A technician unlocks a rack power supply by pushing a spring-steel tongue sideways with the thumb. The bare steel is narrow and sharp, and needs a pad.

- Tongue: 14 mm wide, 1 mm thick, flat for 17.9 mm back from its free end, where it bends away. End corners have 1.5 mm radii.
- Two 3 mm holes lie on its centreline, 4.5 and 11 mm from the free end.
- Thumb force is 9 N square to the flat, with 50 N in misuse. The thumb must not slip, and the pad must never come off.
- A mains plug may stand 3.9 mm from the tongue's middle plane; the pad at rest must clear it.
- At most 6 mm may stand beyond the free end.
- Indoors, in exhaust air up to 55 °C; flame class V-0.
- 50,000 a year.

A clipped or glued pad could work loose, so this one is moulded round the tongue in flame-retardant PC-ABS. The plastic runs through the two 3 mm holes and joins both faces, which keys it to the steel.

The pad is 19 x 17 x 3.6 mm. That leaves 1.3 mm of plastic over each face, 1.5 mm at the sides and 2.5 mm past the free end: a fairly even cover that fills well. It reaches 16.5 mm back along the tongue and so stays on the flat, where the mould's halves can clamp the steel cleanly.

Its face lies 1.8 mm from the tongue's middle, which leaves about 2 mm to the plug. Each face has 63 shallow dimples at a pitch of 1.8 mm for grip. The sides have 2 degrees of draft, and the rims are rounded by 0.8 mm for the thumb.

The model, in FreeCAD:

```python
"""Latch pad. The tongue runs along y with its free end at y = -29, its centreline at z = 20 and its middle plane at x = 6.8."""

import math

import FreeCAD as App
import Part
from FreeCAD import Vector

MID_Z = 20  # height of the tongue's centreline
BLADE_W, BLADE_T, BLADE_R, CRANK_Y, PAD_X = 14, 1, 1.5, -9.6, 6.8
TONGUE_END = -29
KEY_D, KEYS = 3, [(-18, MID_Z), (-24.5, MID_Z)]
PAD_Y, PAD_L, PAD_W, PAD_T, DIMPLE_PITCH = -22, 19, 17, 3.6, 1.8

TONGUE_ROOT = CRANK_Y - BLADE_R


def make_tongue():
    x = PAD_X - BLADE_T / 2
    blade = Part.makeBox(
        BLADE_T, TONGUE_ROOT - TONGUE_END, BLADE_W, Vector(x, TONGUE_END, MID_Z - BLADE_W / 2)
    )
    end_corners = [
        e for e in blade.Edges
        if e.BoundBox.YMax < TONGUE_END + 0.01 and e.BoundBox.ZLength < 0.01
    ]
    blade = blade.makeFillet(1.5, end_corners)
    keys = [Part.makeCylinder(KEY_D / 2, BLADE_T, Vector(x, y, z), Vector(1, 0, 0)) for y, z in KEYS]
    return blade.cut(keys)


def make_pad_form():
    """The pad's outside, about its middle plane."""
    # Drawn flat, with length along x, width along y and thickness along z
    up = Vector(0, 0, 1)
    height = PAD_T / 2
    corner_r = 1.5
    inset = height * math.tan(math.radians(2))
    l, w = PAD_L / 2, PAD_W / 2
    cx, cy = l - corner_r, w - corner_r  # corner centres

    # Two drafted bars make a cross, and quarter cones fill its corners
    lengthwise = Part.Face(Part.makePolygon([
        Vector(-l, -cy, 0),
        Vector(l, -cy, 0),
        Vector(l - inset, -cy, height),
        Vector(-l + inset, -cy, height),
        Vector(-l, -cy, 0),
    ])).extrude(Vector(0, 2 * cy, 0))
    crosswise = Part.Face(Part.makePolygon([
        Vector(-cx, -w, 0),
        Vector(-cx, w, 0),
        Vector(-cx, w - inset, height),
        Vector(-cx, -w + inset, height),
        Vector(-cx, -w, 0),
    ])).extrude(Vector(2 * cx, 0, 0))
    corners = []
    for i, (x, y) in enumerate([(cx, cy), (-cx, cy), (-cx, -cy), (cx, -cy)]):
        corner = Part.makeCone(corner_r, corner_r - inset, height, Vector(0, 0, 0), up, 90)
        corner.rotate(Vector(0, 0, 0), up, 90 * i)
        corner.translate(Vector(x, y, 0))
        corners.append(corner)
    half = lengthwise.multiFuse([crosswise] + corners).removeSplitter()

    rim = [e for e in half.Edges if e.CenterOfMass.z > height - 0.01]
    half = half.makeFillet(0.8, rim)

    dimples = [
        Part.makeCone(
            0.5, 0.25, 0.3, Vector(i * DIMPLE_PITCH, j * DIMPLE_PITCH, height), Vector(0, 0, -1)
        )
        for i in range(-4, 5)
        for j in range(-3, 4)
    ]
    half = half.cut(dimples)
    pad = half.fuse(half.mirror(Vector(0, 0, 0), up)).removeSplitter()

    # Stand the pad up: x to y, y to z, z to x
    pad.Placement = App.Placement(Vector(PAD_X, PAD_Y, MID_Z), App.Rotation(Vector(1, 1, 1), 120))
    return pad


result = make_pad_form().cut(make_tongue())
Part.show(result)
```
